A lift carriage slides on one 16 mm vertical shaft and must not tilt on it. This part stands in the carriage and holds the two plastic bushes that run on the shaft. Measure heights from the carriage's underside.

The carriage is aluminium, 40 mm thick, with a 26 mm bore right through. The bushes are 18 mm outside and 17 long, with flanges 24 mm across and 1 thick. One enters from below at height 0; the other enters from above, and its flange must end at 151 mm, where it meets a rubber stop. The overhanging load tilts the carriage with 6.9 N m, and with up to 30 N m when the lift meets an obstacle, which is 222 N at each bush. Other parts leave a 30 mm radius free round the shaft, except at 52 mm, where a switch's lead that rides on the carriage crosses 18.5 mm from the shaft's axis. The bushes run dry and are replaced when worn. One per machine, 40 a year.

Both bushes have to share one axis, so they sit in one bore: 18 mm, reamed through 150 mm in a single chucking. Each end has a 0.5 mm lead-in for pressing a new bush in.

The sleeve is turned from aluminium 6061-T6, the carriage's own metal, so the press fit does not change with temperature. Its lower 40 mm measure 26.04 mm, 0.04 tight in the carriage. Above that it steps out to 30 mm; the shoulder lands on the carriage's top and sets the height. The press fit closes the bore by about 0.02 mm over those lower 40 mm, which would take play from the lower bush. So the 18 mm reamer goes in once more from below after pressing, before the bushes are fitted.

The weakest place is the 26 mm seat just under that shoulder. The upper bush pushes with up to 222 N about 102 mm higher: 22.6 N m on a modulus of 1,330 mm³, or 17 MPa. The wall of 4 to 6 mm is there for stiffness and for the bushes' seats.

The model, in CadQuery:

```python
"""Guide sleeve."""

import cadquery as cq

LEAD_IN = 0.5
MAIN_D = 16
CARRIAGE_T = 40
SLEEVE_L, SLEEVE_D, SLEEVE_SEAT = 150, 30, 26
LINER_WALL = 1


def turned(*profile):
    """A body of revolution about z from its (radius, z) corners."""
    return cq.Workplane("XZ").polyline(profile).close().revolve(360, (0, 0), (0, 1))


def seat(d, length):
    """A fitted bore with its lead-in at both ends, as (radius, z) corners from the top down."""
    r = d / 2
    return [(r + LEAD_IN, length), (r, length - LEAD_IN), (r, LEAD_IN), (r + LEAD_IN, 0)]


def sleeve_outline():
    seat_r, r = SLEEVE_SEAT / 2 + 0.02, SLEEVE_D / 2  # pressed into the carriage, 0.04 tight
    return [(seat_r - LEAD_IN, 0), (seat_r, LEAD_IN), (seat_r, CARRIAGE_T), (r, CARRIAGE_T), (r, SLEEVE_L - LEAD_IN), (r - LEAD_IN, SLEEVE_L)]


result = turned(*sleeve_outline(), *seat(MAIN_D + 2 * LINER_WALL, SLEEVE_L))
```
